A satellite antenna stands on a round steel disc, 500 mm across and 2 mm thick, held above a mast by four equal props set 90° apart. Each prop runs from the side of the mast, a 55 mm round sleeve, up and out to the underside of the disc; taking the mast's axis and the disc's underside as datum, its centre line starts 27.5 mm out and 171 mm down and ends 145 mm out. The disc and antenna weigh 3.4 kg and may be pushed sideways with 200 N when the robot is handled; the props stand in the weather, and four are needed a year.

The centre line is 207 mm long and leans 34.5° from upright. Solid 10 mm round bar in S235 does the job. Even if the four props took the 200 N push in bending alone, and the thin disc did not keep their heads from turning, each would see 50 N over its full 207 mm: 10.4 N m at the foot, or 106 MPa, under half of the steel's yield of 235 MPa. A solid bar also has no inside to rust, and its end is easy to weld to thin sheet.

Both ends are sawn at an angle so that they lie flat where they are welded. The foot is cut upright, against the side of the mast; on the 55 mm round this leaves a gap of under 0.5 mm at the edges, which the weld fills. The head is cut level, under the disc. The two cuts lie in one plane, so one saw setting for each end, with a stop, makes all four alike. They are painted after welding.

The model, in CadQuery:

```python
"""Front strut, drawn upright: z runs up its centre line from the middle of the foot, and +x is the side away from the mast.

The heights 1712 and 1883 are from the floor; the disc's underside is at 1883.
"""

from math import atan2, degrees, hypot, radians, tan
import cadquery as cq

DISC_Z = 1883
STRUT_D = 10
MAST_SLEEVE_D = 55
FRONT_STRUT = (MAST_SLEEVE_D / 2, 1712), (145, DISC_Z)


def lean(ends):
    """A strut's angle from upright, and its length."""
    (r0, z0), (r1, z1) = ends
    return degrees(atan2(r1 - r0, z1 - z0)), hypot(r1 - r0, z1 - z0)


FRONT_STRUT_MITRE = lean(FRONT_STRUT)[0] - 90
ends = FRONT_STRUT
foot_mitre = FRONT_STRUT_MITRE

angle, length = lean(ends)
low, high = (STRUT_D * tan(radians(a)) for a in (foot_mitre, angle))

profile = (
    cq.Workplane("XZ")
    .polyline([(-STRUT_D, -low), (STRUT_D, low), (STRUT_D, length + high), (-STRUT_D, length - high)])
    .close()
    .extrude(STRUT_D, both=True)
)

result = (
    cq.Workplane("XY")
    .workplane(offset=-STRUT_D)
    .circle(STRUT_D / 2)
    .extrude(length + 2 * STRUT_D)
    .intersect(profile)
)
```
